Therapists lock the free joints of a support arm by hand, with one of these at each of five joints: 50 a year.

At four joints the screw turns in an M12 thread in an aluminium boss. Measured from the joint's axis, the thread runs from radius 24 to 43. Inside it is a steel ring, 46 mm outside, 8 mm thick, with radial holes of 8.1 mm. An 8 mm dowel, 40 mm long, keys the ring to the spindle through two opposite holes, and its ends lie at radius 20. At two of the joints, one of these two holes can come under the screw. Locked, the part must enter a hole and stop against the ring; a few turns back must free it completely. At the fifth joint the M12 thread is in a 10 mm plate, and a flat aluminium arm 1 mm behind that has the 8.1 mm holes. At one joint a plastic cover, with a 16 mm hole for the screw, stands out to radius 52.

Somebody leaning on the arm's end with 100 N puts 112 N m on the joint, which is 5.5 kN across the part where it enters the ring. Hands are often gloved. Indoor use, wiped daily.

The load is 5.5 kN of shear on whatever fits an 8.1 mm hole, so the material comes first: 42CrMo4, quenched and tempered, turned and blackened. A 7.9 mm dog has 49 mm² and sees 112 MPa.

The dog is 2.5 mm long with a chamfered tip to find the hole. Behind it the full 12 mm diameter forms a shoulder that seats on the ring or the arm, so the screw tightens against something solid and its tip can't reach the spindle. At 1.75 mm pitch, three and a half turns withdraw it by 6.1 mm.

The dowel sets the dog's length. At two joints the dog also has to seat in a hole that holds the dowel, whose end lies 3 mm inside the ring. A 5 mm dog strikes it, and the shoulder stops 2 mm short of the ring. At 2.5 mm the tip stops at radius 20.5, 0.5 mm clear, which allows for a dowel slightly long or off centre.

The short dog has less to bear on. Take off the 0.5 mm chamfer and 0.4 mm for the ring's curve, and 1.6 mm of full diameter is left against the hole's side. There 5.5 kN on 13 mm² is about 420 MPa, and the steel yields at 750. The ring bears the same, so I ask its designer to have it quenched and tempered too; it is of the same steel. At the fifth joint the holes lie 50 mm from the axis: 112 N m is 2.2 kN there, or 140 MPa on the aluminium arm, which carries that.

From shoulder to head is 34 mm, which puts the head at radius 57, 5 mm outside the cover. The thread ends in a 9.4 mm neck, so the die has room to run out. The knurled head is 30 mm across and 12 thick, for a gloved grip without a tool.

The model, in build123d:

```python
"""Lock screw."""

from build123d import *

LEAD = 0.5  # lead-in chamfer
LOCK_D = 12
LOCK_L = 34
DOG_D = 8
DOG_L = 2.5  # the dowel's end lies 3 mm inside the ring


def outline(*corners, plane=Plane.XY):
    """A closed sketch through corners (x, y) or (x, y, radius)."""
    radii = [corner[2] if len(corner) > 2 else 0 for corner in corners]
    with BuildSketch(plane) as sketch:
        with BuildLine():
            if any(radii):
                FilletPolyline(*[corner[:2] for corner in corners], radius=radii, close=True)
            else:
                Polyline(*[corner[:2] for corner in corners], close=True)
        make_face()
    face = sketch.sketch.face()
    return face if face.normal_at().dot(plane.z_dir) > 0 else -face


def profile(*corners):
    """The half section of a round piece through corners (diameter, z) or (diameter, z, chamfer)."""
    points, out = [Vector(corner[0] / 2, corner[1]) for corner in corners], []
    for k, corner in enumerate(corners):
        here, neighbours = points[k], (points[k - 1], points[(k + 1) % len(points)])
        out += [here + (other - here).normalized() * corner[2] for other in neighbours] if len(corner) > 2 else [here]
    return outline(*[(point.X, point.Y) for point in out], plane=Plane.XZ)


dog = DOG_D

with BuildPart() as screw:  # knurled head; the shoulder behind the dog seats at z = 0
    revolve(profile((0, -DOG_L), (dog - 0.1, -DOG_L, LEAD), (dog - 0.1, 0), (LOCK_D, 0, LEAD), (LOCK_D, LOCK_L - 4), (9.4, LOCK_L - 4), (9.4, LOCK_L), (30, LOCK_L, 1), (30, LOCK_L + 12, 1), (0, LOCK_L + 12)), Axis.Z)

result = screw.part
```
